- Guides a plug-in network card as it slides in from the rear of a server, and keeps it level with its socket.
- Datum: x from the card's middle, y back from the rack post face, z from the server's underside.
- Card: 76 wide, 1.57 thick, underside at z = 3.2. Home, its full width lies from y = 629 to the rear wall at 738. Its edges may be touched up to 2 mm in.
- Chassis floor: z = 1, with 3.2 mm holes at x = 0, y = 655 and 715.
- The chassis side wall is at x = 44; the card's socket ends at y = 629.
- Parts on the card start at its top face, inside x = ±35.
- Hand force only; the card is changed a few times in its life.
- Warm air; must be electrically insulating and flame-retardant. 20,000 a year.

The guide must not short the card's edges, so it is moulded in flame-retardant PC-ABS. Both rails sit on one 1 mm floor plate, which fixes their distance; two rivets hold it down. Two large windows save material in the plate.

The rails carry the card's edges at z = 3.1, 0.1 mm below its underside. Side walls 76.6 mm apart leave 0.3 mm a side. Three lips on each wall reach 1.2 mm over the card, with their undersides at z = 5.0, about 0.2 mm above its top face, so it can neither lift nor tilt on its way to the socket.

Lips like these would normally be undercuts. Here the rail and floor are open below each one, so the mould's core rises through the opening to form the lip's underside, and no side action is needed. The lips are 10 mm long and spaced 31 mm apart, along an 86 mm guide.

The model, in FreeCAD:

```python
"""Network guide. Rails and lips for the network card's edges."""

import math

import FreeCAD as App
import Part
from FreeCAD import Vector

SKIN = 1.0
RIVET_HOLE = 3.2
NIC_W = 76
NIC_Z = 3.2
NIC_RIVETS, NIC_LIPS = [(0, 655), (0, 715)], (652, 683, 714)
DRAFT = 0.6
SIDES = (-1, 1)
MIDDLE, LENGTH = NIC_LIPS[1], 86


def block(x, y, z, width, length, height):
    """Box centred in x, y; grows upward from z."""
    return Part.makeBox(width, length, height, Vector(x - width / 2, y - length / 2, z))


def drafted_block(x, y, z, width, length, height):
    """Like block, with all four sides leaning inward by DRAFT."""
    inset = height * math.tan(math.radians(DRAFT))
    w, l = width / 2, length / 2
    # A wedge narrows along y, so stand it up
    wedge = Part.makeWedge(
        -w, 0, -l, -l + inset, -w + inset,
        w, height, l, l - inset, w - inset,
    )
    wedge.rotate(Vector(0, 0, 0), Vector(1, 0, 0), 90)
    wedge.translate(Vector(x, y, z))
    return wedge


def both_sides(x, ys=(MIDDLE,)):
    return [(s * x, y) for s in SIDES for y in ys]


# Base plate with two windows
guide = block(0, MIDDLE, SKIN, NIC_W + 5, LENGTH, 2 - SKIN)
guide = guide.cut([block(x, y, 0, 24, 70, 3) for x, y in both_sides(20)])

# Rails under the card's edges, with drafted walls outside them
rails = [
    block(x, y, SKIN, 4.5, LENGTH, NIC_Z - 0.1 - SKIN)
    for x, y in both_sides(NIC_W / 2 + 0.25)
]
walls = [
    drafted_block(x, y, NIC_Z - 0.1, 2.2, LENGTH, 2.9)
    for x, y in both_sides(NIC_W / 2 + 1.4)
]
guide = guide.fuse(rails).fuse(walls)

# Lips over the card, with openings below them
lips = [block(x, y, 5, 1.7, 10, 1) for x, y in both_sides(NIC_W / 2 - 0.35, NIC_LIPS)]
openings = [block(x, y, 0, 2.5, 10, 4) for x, y in both_sides(NIC_W / 2 - 0.95, NIC_LIPS)]
guide = guide.fuse(lips).cut(openings)

# Rivet holes
guide = guide.cut([Part.makeCylinder(RIVET_HOLE / 2, 3, Vector(x, y, 0)) for x, y in NIC_RIVETS])

result = guide.removeSplitter()
Part.show(result)
```
